Please design the bearer for the free end of a worm shaft. It stands on a robot's aluminium side plate, 4 mm thick, which may be drilled and countersunk from its far side.

Take as datum the point where the worm's axis meets the block's face toward the worm. The plate's surface is 16.5 mm from the axis. On the opposite side, a plastic cover lies 12 mm from the axis.

An angular contact bearing, 10 × 19 × 5, sits from the face to 5 mm behind it; the 10 mm shaft ends level with its back. Behind the outer ring goes a shim ring, 15 × 19 and nominally 0.5 thick, which the fitter picks to set the preload.

The worm pushes the bearing into the block with 600 N, and 1,200 N at peak. The axis must stay in line with a second bearing block after the drive has been taken off and refitted. Yearly need: 12.

Thrust and alignment decide this block, so it is milled from 6061-T6 bar, with the bearing seat bored and the dowel holes reamed.

The body is 28 × 39 × 12 mm. It ends 11.5 from the axis on the cover's side, which leaves 2 mm of wall beside the bearing and 0.5 mm of air. The seat is 19 H7 across for a sliding fit, and 5.5 deep for bearing and shim. A 15 mm relief goes down to 7 mm, so that only the outer ring's shim touches the floor and the shaft's end runs free.

A light press, 18.99 across, would defeat the shim. The seat is blind, so a pressed outer ring couldn't be pushed out to change the shim after a trial, and a puller in the bore would load the balls the way this bearing can't bear. At 19 H7, 19.00 to 19.02, the ring slides in and out by hand, without retaining compound; the preload holds it against the shim.

Two 3 mm dowels, 8 mm to each side, locate the block and take the thrust: 600 N each at peak, 85 MPa in shear. Two M4 threads at 15.5 mm hold it down. The push acts 16.5 mm above the plate and tips the block about its edge, 6 mm from the screws: 1,200 × 16.5 / 6 / 2 = 1,650 N a screw.

The model, in build123d:

```python
"""Worm end block."""

from build123d import *

PLATE_X = 116
WORM_X = 99.5
BLOCK_T = 12
BLOCK_HALF = 19.5
BLOCK_SCREW_Y = 15.5
BLOCK_DOWEL_Y = 8
END_BLOCK_IN = 11.5
WORM_SHIM = 0.5
DOWEL_SLIP = 0.01
SEAT_SLIP = 0.01  # middle of H7: the bearing's outer ring slides out to change the shim, which backs it against the thrust
HIGH = (Align.CENTER, Align.CENTER, Align.MAX)
CUT = Mode.SUBTRACT
X = Vector(1, 0, 0)
Z = Vector(0, 0, 1)


def on(point, way=Z):
    """A place whose z points that way."""
    return Location(Plane(Vector(point), z_dir=way))


def corners(profile):
    """The (diameter, z) corners of a turned outline; a third number chamfers its corner."""
    points = []
    for before, (d, z, *size), after in zip(profile[-1:] + profile, profile, profile[1:] + profile[:1]):
        here = Vector(d / 2, z)
        cut = [here + (Vector(n[0] / 2, n[1]) - here).normalized() * size[0] for n in (before, after)] if size else [here]
        points += [(round(2 * p.X, 4), round(p.Y, 4)) for p in cut]
    return points


def turned(profile, mode=Mode.ADD):
    with BuildSketch(Plane.XZ) as section:
        Polygon(*[(d / 2, z) for d, z in corners(profile)], align=None)
    revolve(section.sketch, Axis.Z, mode=mode)


def holes(places, d, depth):
    with Locations(*places):
        Cylinder(d / 2, depth, align=HIGH, mode=CUT)


def worm_block_outline(inboard):
    with BuildSketch() as outline:
        with Locations((-inboard, 0)):
            Rectangle(inboard + PLATE_X - WORM_X, 2 * BLOCK_HALF, align=(Align.MIN, Align.CENTER))
        fillet(outline.vertices(), 1)
    return outline.sketch


def worm_block(inboard, seat, depth):
    """z = 0 is the face toward the worm. Two dowels place it on the side plate and take the thrust."""
    foot = lambda y: [on((PLATE_X - WORM_X, s * y, -BLOCK_T / 2), X) for s in (-1, 1)]
    extrude(worm_block_outline(inboard), -BLOCK_T)
    turned([(0, 0), (seat + 0.8, 0), (seat + SEAT_SLIP, -0.4), (seat + SEAT_SLIP, -depth), (0, -depth)], CUT)
    holes(foot(BLOCK_SCREW_Y), 4, 7)
    holes(foot(BLOCK_DOWEL_Y), 3 + DOWEL_SLIP, 4)


END_BLOCK_RELIEF = (15, 7)

with BuildPart() as bearer:
    worm_block(END_BLOCK_IN, 19, 5 + WORM_SHIM)
    holes([(0, 0, 0)], *END_BLOCK_RELIEF)

result = bearer.part
```
